A stepper motor moves a carriage 70 mm from side to side by half a turn, in 0.3 s. What is missing is the crank between them. We need 600 a year.

Heights count from the motor's mounting face. The shaft points up; it is 5 mm thick and 19 mm long, with a flat 0.5 mm deep along its last 12 mm. The crank holds a 6 × 16 mm dowel, parallel to the shaft and 35 mm from it. The dowel's upper end must stand 26 mm high, where it runs in a slot of the carriage.

The crank turns between the motor's screw heads, which reach up to 9 mm, and the carriage's underside at 21 mm.

The motor gives 0.65 N m at most. At both ends of the stroke the carriage rests on stops of its own, so outside forces do not reach the crank.

With 0.65 N m on a 35 mm arm, the dowel pushes with 19 N. A 12 × 8 mm arm then sees at most 650/(8 × 12²/6) = 3.4 MPa, so aluminium 6061-T6 is ample. The crank is milled from plate, and both its holes are reamed.

It is 8 mm thick and sits 10 to 18 mm above the motor's face. That leaves 1 mm over the screw heads and 3 mm under the carriage. A dowel set flush with its underside then ends at the required 26 mm. The dowel's hole is 5.98 mm wide and grips it over half its length.

An M4 set screw bears on the shaft's flat. It comes in opposite the arm, through a hub of 20 mm diameter that gives it enough thread. The thickness leaves 2 mm of metal above and below this thread. Radii of 6 mm join arm and hub.

The model, in OpenSCAD:

```openscad
// Steering crank. z = 0 is its underside, 10 mm above the motor's mounting face; the shaft's axis is x = y = 0.

$fn = 96;

FIT = 0.02;  // off the hole that grips the dowel
BRANCH_THROW = 35;

length = BRANCH_THROW;
bore = 5;
pin = 6 - FIT;
thickness = 8;
eps = 0.01;

module slot(start, end, width) {
    hull() {
        translate(start) circle(d = width);
        translate(end) circle(d = width);
    }
}

// Shapes joined into one, with the corners between them rounded.
module blended(radius) {
    offset(r = -radius) offset(delta = radius) children();
}

module drill(diameter, depth, point = [0, 0]) {
    translate([point[0], point[1], -eps])
        cylinder(d = diameter, h = depth + 2 * eps);
}

difference() {
    linear_extrude(thickness)
        blended(6) {
            slot([-length, 0], [0, 0], 12);
            circle(d = 20);
        }
    drill(bore, thickness);
    drill(pin, thickness, [-length, 0]);
    translate([0, 0, thickness / 2])
        rotate([90, 0, 90])
            drill(4, 10);
}
```
